Design the piece that carries 4.4 A at 230 V from a push-on connector up to a heating foil at 590 °C. Each unit takes two, so 40,000 a year.

Measure down from the foil's underside, and sideways from the centre of the lead's slot in a ceramic bush.

- The foil ends in a land 10 × 10 and 0.05 thick. It spans −2.4 to +7.6 across the slot's length and −1.5 to +8.5 across its width.
- The joint lies in a layer of insulation 0.5 thick, in a window 7.6 × 9, from −0.5 to +8.5 across the slot's width. The next sheet below has an opening 7.6 × 3.2 around the lead.
- The bush begins 18 down and ends 47.5 down. Its slot is 5.6 × 1.5.
- Below the bush a standard 4.8 × 0.5 receptacle pushes on from underneath.

A pull on the wire must not draw the piece through the bush. As little heat as possible should reach the connector.

Current asks for metal, and the connector asks for little heat. A strip 4.8 × 0.5 of stainless 304 carries 4.4 / 2.4 = 1.8 A/mm². Over 55 mm with 450 K across it, it conducts about 20 × 2.4e-6 × 450 / 0.055 = 0.4 W. Copper would conduct nearly twenty times that, and would scale at the foil. The current also heats the strip itself: at 1.0e-6 Ω m, hot, it makes 4.4² × 1.0e-6 × 0.055 / 2.4e-6 = 0.44 W. About half of this runs down, so the connector receives about 0.6 W in all.

The piece is blanked from 0.5 mm strip and bent once, with a 0.6 mm inside radius. Its foot, 7 wide and reaching 8 mm from the leg's centre, lies flat under the foil's land for spot welding and fills the 0.5 mm layer.

The leg is 7 wide at the top and narrows to 4.8 at 17.5 mm down. These shoulders stand 0.5 mm above the bush and are too wide for its slot, so they stop a hard pull. The tab projects 8 mm below the bush, and its tip is bevelled to lead into the receptacle.

The model, in CadQuery:

```python
"""Heater terminal. Heights count up from the bench: the foil's underside is at FOIL_Z, and the slot's centre at x = y = 0."""

import cadquery as cq

TOP_Z = 105
FOIL_Z = 100.5
BUSH_TOP = 82.5
TAB_W, TAB_T, TAB_Z, TERMINAL_W, TERMINAL_FOOT, TERMINAL_R = 4.8, 0.5, 45, 7, 8, 0.6  # DIN 46244 tab
SHOULDER_Z = BUSH_TOP + 0.5


def terminal_outline(top):
    """A tab with a pointed tip, and shoulders that pass a pull on the lead to the bush."""
    side = [(TAB_W / 2 - 0.8, TAB_Z), (TAB_W / 2, TAB_Z + 0.8), (TAB_W / 2, SHOULDER_Z), (TERMINAL_W / 2, SHOULDER_Z), (TERMINAL_W / 2, top)]
    return side + [(-x, z) for x, z in side[::-1]]


bend_y = TAB_T / 2 + TERMINAL_R
bend_z = FOIL_Z - TAB_T - TERMINAL_R

strip = (
    cq.Workplane("YZ")
    .moveTo(TERMINAL_FOOT, FOIL_Z - TAB_T)
    .lineTo(bend_y, FOIL_Z - TAB_T)
    .tangentArcPoint((TAB_T / 2, bend_z), relative=False)
    .lineTo(TAB_T / 2, TAB_Z)
    .lineTo(-TAB_T / 2, TAB_Z)
    .lineTo(-TAB_T / 2, bend_z)
    .tangentArcPoint((bend_y, FOIL_Z), relative=False)
    .lineTo(TERMINAL_FOOT, FOIL_Z)
    .close()
    .extrude(TERMINAL_W, both=True)
)
outline = (
    cq.Workplane("XZ")
    .polyline(terminal_outline(TOP_Z))
    .close()
    .extrude(2 * TERMINAL_FOOT, both=True)
)
terminal = strip.intersect(outline)

result = terminal
```
